- Backbone of a child's balance bike: joins the head tube to the seat tube and the two rear stays for good.
- Datum: the point in the middle plane, at axle height, where the seat tube's axis crosses.
- Seat tube: 25.4 mm, leaning back 18°, passes right through at the datum.
- Head tube: 32 mm across, leaning back 18°. Its axis passes through the front axle, 345 mm ahead of the datum, and it spans 205 to 279 mm up that axis.
- Stays: 19 mm tubes, reaching the sides about 11 mm ahead of the datum at axle height.
- Front wheel: 272 mm across; leave it at least 12 mm.
- Behind the datum, stay within a 40 mm radius, where a cover closes.
- Load: 220 N upward at the front axle, with the child on the saddle's nose.
- Outdoors; 60,000 a year.

The tube has to run level past the seat tube and still reach the head, so it gets one bend: 56° on a 100 mm radius, which is 2.6 diameters. It clears the front tyre by about 39 mm.

I take S355 steel, 38 x 1.2 mm, bent on a mandrel. It welds without later heat treatment.

The weak section is at the seat tube, whose 25.6 mm hole removes the top and bottom walls. The moment there is 220 N x 345 mm = 76 N m. The side walls alone have about 320 mm³, so they see 237 MPa, against 355, before the welded-in tube helps.

At the head, a 38 mm tube is wider than the 32 mm tube that it meets, and a plain cope would gape at both sides. The front end is therefore pressed narrower, to about 29 mm where its sides meet the head tube, and then coped. The weld closes all round.

The tail ends 24 mm behind the datum, inside the cover.

The part in FreeCAD (millimetres):

```python
"""Main tube. Its front end is squeezed narrower than the head tube, so that the cope closes all round."""

from math import cos, pi, radians, sin

import FreeCAD as App
import Part
from FreeCAD import Vector

BALL_Y = 345
RAKE = 18  # of steerer and seat tube from upright
SOCKET_D = 25.4
HEAD_D = 32
MAIN_D, MAIN_WALL, MAIN_AT, MAIN_SQUEEZE = 38, 1.2, 246, 20  # it narrows from this far before the head tube's axis
MAIN_R, MAIN_SLOPE, MAIN_TAIL = 100, 56, 24
WELD_PLAY = 0.2
FLARE = 1.2  # a tube that is pressed flat is round again so many diameters further on
MAIN_RISE = (MAIN_AT * cos(radians(RAKE)) - MAIN_R * (1 - cos(radians(MAIN_SLOPE)))) / sin(radians(MAIN_SLOPE))
MAIN_LEVEL = BALL_Y + MAIN_TAIL - MAIN_AT * sin(radians(RAKE)) - MAIN_RISE * cos(radians(MAIN_SLOPE)) - MAIN_R * sin(radians(MAIN_SLOPE))
LEAN = Vector(0, sin(radians(RAKE)), cos(radians(RAKE)))


def bent(start, heading, toward, first, radius, angle, last, d, wall):
    """A tube with one bend between two straights."""
    a = radians(angle)

    def at(x, y):
        return start + heading * x + toward * y

    p1 = at(first, 0)
    p2 = at(first + radius * sin(a / 2), radius * (1 - cos(a / 2)))
    p3 = at(first + radius * sin(a), radius * (1 - cos(a)))
    p4 = p3 + heading * (last * cos(a)) + toward * (last * sin(a))
    path = Part.Wire([
        Part.LineSegment(start, p1).toShape(),
        Part.Arc(p1, p2, p3).toShape(),
        Part.LineSegment(p3, p4).toShape(),
    ])
    outer, inner = [
        path.makePipeShell([Part.Wire(Part.makeCircle(r, start, heading))], True, False, 1)
        for r in (d / 2, d / 2 - wall)
    ]
    return outer.cut(inner)


def flat_width(d, wall):
    return pi * (d - wall) / 2 + wall


def slot(length, width, z):
    """A wire with round ends, long in y."""
    r = width / 2
    h = length / 2 - r
    a, b, c, d = Vector(-r, -h, z), Vector(-r, h, z), Vector(r, h, z), Vector(r, -h, z)
    return Part.Wire([
        Part.LineSegment(a, b).toShape(),
        Part.Arc(b, Vector(0, length / 2, z), c).toShape(),
        Part.LineSegment(c, d).toShape(),
        Part.Arc(d, Vector(0, -length / 2, z), a).toShape(),
    ])


origin = Vector(0, -BALL_Y, 0) + LEAN * MAIN_AT
head = App.Placement(origin, App.Rotation(Vector(1, 0, 0), -RAKE))
end = App.Placement(origin, App.Rotation(Vector(1, 0, 0), 90 - MAIN_SLOPE))


def squeezed(inset):
    loft = Part.makeLoft([
        slot(MAIN_D + 0.1 - 2 * inset, MAIN_D - 0.1 - 2 * inset, -MAIN_SQUEEZE),
        slot(flat_width(MAIN_D, MAIN_WALL) - 2 * inset, 2 * (MAIN_WALL - inset), FLARE * MAIN_D - MAIN_SQUEEZE),
    ], True)
    loft.Placement = end
    return loft


tube = bent(Vector(0, MAIN_TAIL, 0), Vector(0, -1, 0), Vector(0, 0, 1), MAIN_LEVEL, MAIN_R, MAIN_SLOPE, MAIN_RISE - MAIN_SQUEEZE, MAIN_D, MAIN_WALL)

# the head tube and all that is in front of its axis
cope = Part.makeCylinder(HEAD_D / 2, 3 * MAIN_D, Vector(0, 0, -1.5 * MAIN_D)).fuse(
    Part.makeBox(2 * MAIN_D, 2 * MAIN_D, 3 * MAIN_D, Vector(-MAIN_D, -2 * MAIN_D, -1.5 * MAIN_D))
)
cope.Placement = head
socket = Part.makeCylinder((SOCKET_D + WELD_PLAY) / 2, 3 * MAIN_D, LEAN * (-1.5 * MAIN_D), LEAN)

result = squeezed(0).cut(squeezed(MAIN_WALL - 0.01)).fuse(tube).cut(cope).cut(socket).removeSplitter()
Part.show(result)
```
